- Loads the slipping brake on the rotor shaft of a robot joint, and carries the motor's code disc.
- Datum: a shoulder on the shaft, where 15 mm steps down to 14 mm. Above it the shaft is threaded M14 × 0.5 from z 1 to its end at z 3.3.
- Three nested disc springs, 27.7 × 17.3 × 0.4 mm and each 1 mm high when free, lie on a washer at z −0.2. Each must be squeezed by 0.4 mm, where it gives about 80 N.
- The code disc, 20 × 25 × 0.3 mm, must lie centred with its top at z 3.3. A sensor board is at z 5.
- A catch pin moves past at 14.5 mm radius.
- It can be reached only from above, and the spring force must not depend on the fitter's feel.
- 40 a year.

If the fitter set the springs by torque, every brake would slip at a different load. So the nut is tightened hard against the shaft's shoulder, and its own shape sets the squeeze.

The nested springs must end up 0.6 + 2 × 0.4 = 1.4 mm high. Their washer lies 0.2 mm below the shoulder, so the pressing face is 1.2 mm above the nut's lower end. The spigot below that face is 17.1 mm across and centres the springs. Together they press with about 240 N.

The nut is turned from free-cutting steel, 25 mm across, which passes the catch pin by 2 mm. The first millimetre of bore is a plain pilot; the thread above has four and a half turns. On top, a 19.97 mm boss, 0.3 mm high, centres the code disc. Four 1.5 mm holes inside the disc take a pin spanner from above.

The part in OpenSCAD (millimetres):

```openscad
/* Shoulder brake nut. */

$fn = 96;

SHAFT_END_D = 14;
SHAFT_PITCH = 0.5;
SPRING_BORE = 17.3;
SPRING_T = 0.4;
SPRING_FITTED = 0.6;
BRAKE_NUT_D = 25;
BRAKE_NUT_H = 3;
SPIGOT_GAP = 0.2;
CODE_BORE = 20;
CODE_T = 0.3;

springs = 3;
chamfer = 0.3;
pin_d = 1.5;
pin_depth = 1;
eps = 0.01;

top = BRAKE_NUT_H + CODE_T;

// It is tightened on the shaft's shoulder; its spigot centres the springs and sets their squeeze.
module brake_nut_profile() {
    spigot = SPRING_BORE / 2 - 0.1;
    r = BRAKE_NUT_D / 2;
    boss = CODE_BORE / 2 - 0.015;
    pilot = SHAFT_END_D / 2 + 0.01;
    bore = SHAFT_END_D / 2;
    face = SPRING_FITTED + (springs - 1) * SPRING_T - SPIGOT_GAP;

    polygon([
        [pilot, 0],
        [spigot, 0],
        [spigot, face],
        [r - chamfer, face],
        [r, face + chamfer],
        [r, BRAKE_NUT_H],
        [boss, BRAKE_NUT_H],
        [boss, top],
        [bore, top],
        [bore, 2 * SHAFT_PITCH],
        [pilot, 2 * SHAFT_PITCH]
    ]);
}

// A drilled hole with its point, going down from the origin.
module drill(d, depth) {
    rotate_extrude()
        polygon([
            [0, eps],
            [0, -depth - 0.6 * d / 2],
            [d / 2, -depth],
            [d / 2, eps]
        ]);
}

// For a pin spanner.
module brake_nut_holes() {
    for (a = [0 : 90 : 270])
        rotate([0, 0, a])
            translate([(CODE_BORE + SHAFT_END_D) / 4, 0, top])
                drill(pin_d, pin_depth);
}

difference() {
    rotate_extrude() brake_nut_profile();
    brake_nut_holes();
}
```
